This gear turns the drive through a right angle in a toy's lifting gearbox, and passes it on to the next stage. It runs loose on a fixed 2 mm steel shaft at about 470 rpm.

Datum: the point where its axis meets the axis of the driving pinion, at 90 degrees. Plus is along the gear's own axis.

- Driver: acetal pinion, 10 teeth, module 0.5, 20 degrees, profile shift +0.3. Its teeth start 6.9 mm from the gear's axis and run outward. Reduction wanted: 3 to 1.
- Driven: acetal spur wheel, 40 teeth, shift −0.3, 12.44 mm between centres, lying from −0.2 to +2.4. Reduction wanted: 4 to 1.
- End stops: a fixed boss at −4.55 and another gear's hub at +2.55.

The worst torque is 5 mN m, when an overload clutch further on slips. The gearbox is greased and closed. Yearly need: 200,000.

The two ratios give the teeth: 30 on a crown wheel for the right angle, and 10 on a spur pinion for the next wheel. I mould both as one piece, so no joint has to carry the torque between them.

The load is small: 5 mN m is 5 / 7.5 = 0.7 N at the crown's pitch radius and 5 / 2.5 = 2 N at the pinion. Nylon carries that, and it runs against acetal on both sides.

Crown teeth meet the driver at a growing pressure angle further out, so they are only 1.2 mm long, from 7.5 to 8.7 mm radius, with flanks that open outward. They stand on a back 1.25 mm thick. The pinion runs on to +2.45 and covers the whole width of the driven wheel.

Overall length is 6.95 mm between stops 7.1 mm apart, which leaves 0.15 mm of end play and keeps the crown in mesh. The bore is 2.15 mm. All teeth draw in one direction, and the gate is on the back, away from them.

The model, in FreeCAD:

```python
"""Transfer crown."""

import math
import FreeCAD as App
import Part
from FreeCAD import Vector

LOOSE = 2.15
MODULE, SHIFT, BACKLASH = 0.5, 0.3, 0.1
PINION_Z = 10
TRANSFER_Z = 30
CROWN_TIP, CROWN_ROOT, CROWN_BACK = 2.15, 3.25, 4.5  # from the axis of the crown's pinion
TRANSFER_END = 2.45


def involute(angle):
    return math.tan(angle) - angle


def half_tooth(teeth, shift, r):
    """Half the angle that a tooth spans at radius r."""
    base, pressure = MODULE * teeth / 2 * math.cos(math.radians(20)), math.radians(20)
    thick = MODULE * (math.pi / 2 + 2 * shift * math.tan(pressure)) - BACKLASH / 2
    return thick / (MODULE * teeth) + involute(pressure) - involute(math.acos(min(base / r, 1)))


def polar(r, angle, z):
    return Vector(r * math.cos(angle), r * math.sin(angle), z)


def spur(teeth, start, end):
    """Involute pinion teeth about z, the first on +x. Pinions are shifted out."""
    pitch = MODULE * teeth / 2
    root, tip = pitch + MODULE * (SHIFT - 1.25), pitch + MODULE * (SHIFT + 0.85)
    low = pitch * math.cos(math.radians(20))
    middle = (low + tip) / 2

    def flank(k, r, side):
        return polar(r, 2 * math.pi * k / teeth + side * half_tooth(teeth, SHIFT, r), start)

    edges = []
    for k in range(teeth):
        rise = [flank(k, r, -1) for r in (root, low, middle, tip)]
        drop = [flank(k, r, 1) for r in (tip, middle, low, root)]
        edges += [
            Part.LineSegment(rise[0], rise[1]).toShape(),
            Part.Arc(rise[1], rise[2], rise[3]).toShape(),
            Part.LineSegment(rise[3], drop[0]).toShape(),
            Part.Arc(drop[0], drop[1], drop[2]).toShape(),
            Part.LineSegment(drop[2], drop[3]).toShape(),
            Part.LineSegment(drop[3], flank((k + 1) % teeth, root, -1)).toShape(),
        ]
    return Part.Face(Part.Wire(edges)).extrude(Vector(0, 0, end - start))


def crown(teeth):
    """A crown wheel about z whose pinion's axis lies at z = 0; the flanks open outward, as the pinion's pressure angle grows."""
    pitch, sections = MODULE * teeth / 2, []
    rim = pitch + min(0.16 * pitch, 1.3)
    for r in (pitch, rim):
        rolling = r * PINION_Z / teeth
        slope = math.tan(math.acos(MODULE * PINION_Z / 2 * math.cos(math.radians(20)) / rolling))

        def half(depth):
            return math.pi * r / teeth - rolling * half_tooth(PINION_Z, SHIFT, rolling) - BACKLASH * 0.85 + (min(depth, 3.05) - rolling) * slope

        corners = [
            Vector(r, side * max(half(depth), 0.12), -depth)
            for side, depth in ((-1, CROWN_TIP), (-1, 3.05), (-1, CROWN_ROOT + 0.1), (1, CROWN_ROOT + 0.1), (1, 3.05), (1, CROWN_TIP))
        ]
        sections.append(Part.makePolygon(corners + corners[:1]))
    tooth = Part.makeLoft(sections, True, True)
    disc = Part.makeCylinder(rim + 0.15, CROWN_BACK - CROWN_ROOT, Vector(0, 0, -CROWN_BACK))
    return disc.multiFuse([tooth.rotated(Vector(0, 0, 0), Vector(0, 0, 1), 360 * k / teeth) for k in range(teeth)])


gear = crown(TRANSFER_Z).fuse(spur(PINION_Z, -CROWN_ROOT, TRANSFER_END)).removeSplitter()
gear = gear.cut(Part.makeCylinder(LOOSE / 2, CROWN_BACK + TRANSFER_END + 2, Vector(0, 0, -CROWN_BACK - 1)))

result = gear
Part.show(result)
```
